On the deck of a robot's carriage, a small circuit board and the backs of three service sockets need a cover, in front of the tunnel through which cables enter the robot's base. Measured along the deck from the cover's middle, the board spans −145 to −15 mm, the sockets −137 to +97 mm, and the tunnel +35 to +145 mm. The sockets are 76 mm high, with their centres 50 mm above the deck. The board is 64 mm deep, and the sockets reach 9 mm in behind the front wall. A steel pin under the turning arm sweeps past 104 mm above the deck. Separate flat walls, welded in, close front and back, and the whole must come off for service. Forty a year.

Front and back have walls of their own, so what is left is a roof, two sides and something to screw down. One strip of 3 mm S235 does all of that, laser-cut flat and bent four times to a hat. No tool is needed beyond the press brake.

It is 330 mm wide over the sides, which leaves 324 inside for contents that need 290. The height is 100 mm: the sockets end at 88, and the pin still clears the roof by 4 mm. I wouldn't go higher. A depth of 100 mm leaves 15 mm before and behind the board, enough for the sockets' backs.

The feet stand out 30 mm, with two holes for M6 in each. The holes lie 18 mm from the side, so a screw head stays clear of the bend. All bends have an inner radius of one sheet thickness.

The model, in build123d:

```python
"""Duct hood. A hat section; its bends have an inner radius of one thickness."""

import math
from collections import namedtuple
from functools import cache
from types import SimpleNamespace as Sizes
from build123d import *

CLEAR = {3: 3.4, 4: 4.5, 5: 5.5, 6: 6.6, 8: 9, 10: 11, 12: 13.5, 16: 17.5, 20: 22}
SHEET_T = 3.04
DUCT = Sizes(x=-90, y=-315, length=330, size=100, foot=30, sockets=(-115, -30, 75), socket=(44, 76, 14), socket_holes=62, socket_d=30)
Z = Vector(0, 0, 1)
CUT = Mode.SUBTRACT
Holes = namedtuple("Holes", "kind spots along d depth tap thread pitch", defaults=(0, 0, 0))


def drilled(spots, along, d, depth):
    return Holes("drill", list(spots), along, d, depth)


def clearance(spots, along, m, wall):
    return drilled(spots, along, CLEAR[m], wall + 1)


def drill(*patterns):
    """Cuts each pattern of holes; a drilled hole ends in the drill's point."""
    for holes in (holes for holes in patterns if holes.spots):
        r, mouth = holes.d / 2, holes.tap / 2
        point = [(r, holes.depth), (0, holes.depth + (0 if holes.kind == "flat" else r / math.tan(math.radians(59))))]
        upper = {"tap": [(mouth, 0), (mouth, holes.thread), (r, holes.thread)], "sink": [(mouth, 0), (r, mouth - r)]}
        upper["ream"] = upper["tap"] if holes.thread < holes.depth else [(mouth, 0), (mouth, holes.depth)]
        with Locations(*(Plane(spot, z_dir=holes.along) for spot in holes.spots)):
            add(turned((0, 0), *upper.get(holes.kind, [(r, 0)]), *point), mode=CUT)


def grid(xs, ys, zs):
    return [Vector(x, y, z) for x in xs for y in ys for z in zs]


def pair(size, about=0):
    return about - size / 2, about + size / 2


def shifted(spots, by):
    return [Vector(spot) + by for spot in spots]


def turn(profile, plane=Plane.XY, mode=Mode.ADD):
    """Revolves a profile of (radius, height) about the plane's normal."""
    with BuildSketch(Plane(plane.origin, plane.x_dir, -plane.y_dir)) as half:
        Polygon(*profile, align=None)
    revolve(half.sketch, Axis(plane.origin, plane.z_dir), mode=mode)


@cache
def turned(*profile):
    with BuildPart() as piece:
        turn(profile)
    return piece.part


def duct_screws(z):
    return grid(pair(DUCT.length + DUCT.foot + 6, DUCT.x), pair(DUCT.size - 40, DUCT.y), [z])


DUCT_HOLES = clearance(shifted(duct_screws(SHEET_T), Vector(-DUCT.x, -DUCT.y)), -Z, 6, SHEET_T)

x, top, t = DUCT.length / 2, DUCT.size, SHEET_T
half = [(x + DUCT.foot, 0), (x + DUCT.foot, t), (x, t), (x, top)], [(x - t, top - t), (x - t, 0)]
with BuildPart() as hood:
    with BuildSketch(Plane.XZ) as section:
        Polygon(*half[0], *((-u, v) for u, v in half[0][::-1]), *((-u, v) for u, v in half[1][::-1]), *half[1], align=None)
        for spots, r in ((((x, top), (x - t, 0)), 2 * t), (((x, t), (x - t, top - t)), t)):
            fillet([v for v in section.vertices() if any(math.dist((abs(v.X), v.Y), spot) < 0.01 for spot in spots)], r)
    extrude(amount=DUCT.size / 2, both=True)
    drill(DUCT_HOLES)

result = hood.part
```
